Two legs of a small walking toy slide on a plain 2 mm cross rod. This part holds that rod in front of the robot's back plate.

All sizes are from the plate's front face, the middle of the robot and the rod's height.

- Rod axis: 12.5 mm in front of the plate, level and square to the robot's length.
- Fixing: two ST2.2 tapping screws into the plate, 2.5 mm either side of the middle, at the rod's height.
- A motor stands below the rod. Its body reaches to 1.95 mm from the plate and 5.5 mm below the rod; it is 15 mm wide. Its shaft ends 2 mm below the rod's axis.
- Each leg runs from 19.8 mm outward. A sleeve on the rod, inside the leg, needs a face to bear against.
- Load: 3 N fore and aft from one leg, 22.9 mm from the middle, when the legs are held still.
- It should offer holes for other kit parts on 2 mm rods and 2.2 mm screws.

50,000 a year.

The rod needs a bearing on each side of the motor, close to the legs, and a back thin enough to slip between motor and plate. A U of sheet steel gives all three: 0.8 mm DC01 from a progressive die, nickel plated. It leaves 1.15 mm to the motor.

The U is 34 mm wide, so its tabs stand 17 mm from the middle, and their outer faces are what the sleeves bear against. The tabs reach 15 mm, which leaves 2.5 mm from the rod's axis to the edge. The rod passes through 2.3 mm holes and can be threaded by hand.

A 3 N pull at one leg puts 3.5 N on the nearer tab. Over 14.5 mm to the screw that is 51 N mm; the web between two holes has 0.58 mm³, so about 88 MPa, well under yield.

The remaining holes are in pairs over web and tabs, with a pair across each bend.

CAD program (FreeCAD, mm):

```python
"""Bracket. Perforated U that carries the guide rod.

Its back lies on the plate at z = 0; z points forward and y up. The rod and the two screws
go through the upper row of holes, so the rod's height is y = 2.5.
"""

import math
import FreeCAD as App
import Part
from FreeCAD import Vector

GRID = 5
SHEET_HOLE = 2.3  # clears a screw, and is a bearing for a rod
BRACKET_W, BRACKET_H, BRACKET_REACH, BRACKET_T, BRACKET_BEND, SHEET_CORNER = 34, 10, 15, 0.8, 0.5, 1
BRACKET_HOLES_X = (-12.5, -7.5, -2.5, 2.5, 7.5, 12.5)
TAB_HOLES = (6.5, 12.5)
K_FACTOR = 0.38


def bend_allowance(radius, thickness):
    return math.pi / 2 * (radius + K_FACTOR * thickness)


def rounded_block(width, height, reach, z, radius):
    """A block standing on height z, with its two lower edges along y rounded."""
    block = Part.makeBox(width, height, reach, Vector(-width / 2, -height / 2, z))
    edges = [e for e in block.Edges
             if abs(e.CenterOfMass.z - z) < 1e-4 and abs(abs(e.CenterOfMass.x) - width / 2) < 1e-4]
    return block.makeFillet(radius, edges)


def bent_u(width, height, reach, thickness, bend):
    """A strip with both ends bent up; its web lies on z = 0."""
    strip = rounded_block(width, height, reach, 0, bend + thickness)
    strip = strip.cut(rounded_block(width - 2 * thickness, height, reach, thickness, bend))
    corners = [e for e in strip.Edges
               if abs(e.CenterOfMass.z - reach) < 1e-4 and abs(abs(e.CenterOfMass.y) - height / 2) < 1e-4]
    return strip.makeFillet(SHEET_CORNER, corners)


def hole(length, position, angle=0):
    """A cylinder from position along z, turned by angle about y."""
    cylinder = Part.makeCylinder(SHEET_HOLE / 2, length)
    cylinder.Placement = App.Placement(position, App.Rotation(Vector(0, 1, 0), angle))
    return cylinder


outer = BRACKET_BEND + BRACKET_T
half_bend = bend_allowance(BRACKET_BEND, BRACKET_T) / 2
rows = (-GRID / 2, GRID / 2)

bracket = bent_u(BRACKET_W, BRACKET_H, BRACKET_REACH, BRACKET_T, BRACKET_BEND)
bracket = bracket.cut([hole(BRACKET_T, Vector(x, y, 0)) for x in BRACKET_HOLES_X for y in rows])
bracket = bracket.cut([hole(BRACKET_W, Vector(-BRACKET_W / 2, y, z), 90) for z in TAB_HOLES for y in rows])
bracket = bracket.removeSplitter()
# A pair of holes lies across each bend
for side in (-1, 1):
    start = side * (BRACKET_W / 2 - outer)
    bracket = bracket.cut([hole(outer, Vector(start + side * half_bend, y, 0)) for y in rows]).removeSplitter()
    bracket = bracket.cut([hole(outer, Vector(start, y, outer - half_bend), side * 90) for y in rows]).removeSplitter()

result = bracket
Part.show(result)
```
